One wheel of this toy must be driven when the axle turns ahead and left alone when it reverses. Your part sits on the axle inside a ratchet ring and does that.

Datum: the ring's open face, on the axle's centre, plus into the ring. The ring is PA6, with 12 internal saw teeth between radii 8.45 and 9.2, and a flat floor at 4.5. The wheel's sleeve behind that floor may push against your part near the axle, and must turn freely there.

The axle is steel, 2.5 mm, knurled from -2.5 to 3.8, with a 2.9 mm shoulder at -3. The part goes on from the ring's side.

Ahead means anticlockwise, looking from the ring's floor toward its open face. Up to 60 mN m then passes. In reverse it clicks over the teeth at up to 66 rpm, for the toy's life. No lubricant is certain. 120,000 a year.

Springs and pawls can be one piece here, because the teeth are only 0.75 mm deep. Two straight arms, half a turn apart, reach out from stiff roots to a tip radius of 9.1 mm. With 12 teeth both catch at once, so the side loads cancel.

Each arm is 10.4 mm long, 0.8 thick and 3 wide. Passing a tooth bends its tip aside by about 0.9 mm, which stresses the root to 1.5 x 2,800 x 0.8 x 0.9/10.4² = 28 MPa. Acetal stands that repeatedly, and slides on PA6 without grease.

When driving, the teeth press the tips outward against the ring, so the arms work in compression. 60 mN m is 6.6 N at the tip and, at 45 degrees, 9.3 N along the arm: 3.9 MPa even if one arm takes it all.

The hub is 5.8 mm across, with a 2.46 mm bore pressed over the knurl up to the shoulder. A raised 4 mm ring at 4.3 mm takes the sleeve's push and keeps the arms off the ring's floor. Injection moulded.

The model, in build123d:

```python
"""Pawl hub."""

from math import dist, radians, tan
from build123d import *

DRAFT = 0.6
AXLE_D = 2.5
RATCHET_W = 4.5
PAWL_ROOT, PAWL_TIP, PAWL_T, PAWL_W = 5, -5.3, 0.8, 3  # a straight spring arm, from its root to its tip
PAWL_Y, PAWL_HUB_L, PAWL_TOP = 7.4, 3, RATCHET_W - 0.5
GRIP = 0.04
UP = (Align.CENTER, Align.CENTER, Align.MIN)
CUT = Mode.SUBTRACT


def outline(*points):
    """A sketch inside a chain of points; a list of two points is an arc through the first to the second."""
    edges, last = [], points[0]
    for step in (*points[1:], points[0]):
        if isinstance(step, list):
            edges.append(Edge.make_three_point_arc(last, *step))
        elif dist(step, last) > 1e-6:
            edges.append(Edge.make_line(last, step))
        last = step[1] if isinstance(step, list) else step
    with BuildSketch() as sketch:
        add(Face(Wire(edges)))
    return sketch.sketch


def rise(sketch, z0, z1, draft=DRAFT, mode=Mode.ADD, on=Plane.XY):
    """Extrudes a sketch from height z0 to z1, up or down, narrowing by the draft."""
    solids = extrude(sketch, abs(z1 - z0), taper=draft, mode=Mode.PRIVATE).solids()
    add([on.location * Pos(0, 0, z0) * (s if z1 > z0 else s.mirror(Plane.XY)) for s in solids], mode=mode)


def pins(points, z0, z1, d, draft=DRAFT, mode=Mode.ADD, on=Plane.XY):
    """Round bosses, d across at height z0 and narrowing toward z1."""
    h = abs(z1 - z0)
    with Locations(*[on.location * Location((x, y, z0), (0 if z1 > z0 else 180, 0, 0)) for x, y in points]):
        Cone(d / 2, d / 2 - h * tan(radians(draft)), h, align=UP, mode=mode) if draft else Cylinder(d / 2, h, align=UP, mode=mode)


def holes(points, z0, z1, d, draft=0, on=Plane.XY):
    pins(points, z0, z1, d, draft, CUT, on)


top, thrust = PAWL_TOP, RATCHET_W - 0.2
with BuildPart() as hub:
    pins([(0, 0)], top, -PAWL_HUB_L, 5.8, 1)
    pins([(0, 0)], top, thrust, AXLE_D + 1.5, 0)  # the sleeve bears on this ring, clear of arms and gate
    for turn in (0, 180):
        root, low = PAWL_ROOT + 1.3, PAWL_Y - 2.2
        rise(Rot(0, 0, turn) * outline((2, 0.4), (root + 0.5, low - 0.6), (root, low + 0.2), (PAWL_ROOT, low + 0.5), (PAWL_TIP, PAWL_Y), (PAWL_TIP + 0.45, PAWL_Y - PAWL_T - 0.05),
                                       (PAWL_ROOT - 0.2, low + 0.5 - PAWL_T), (0.8, 2)), top, top - PAWL_W, 0)
    holes([(0, 0)], -PAWL_HUB_L, thrust, AXLE_D - GRIP)

result = hub.part
```
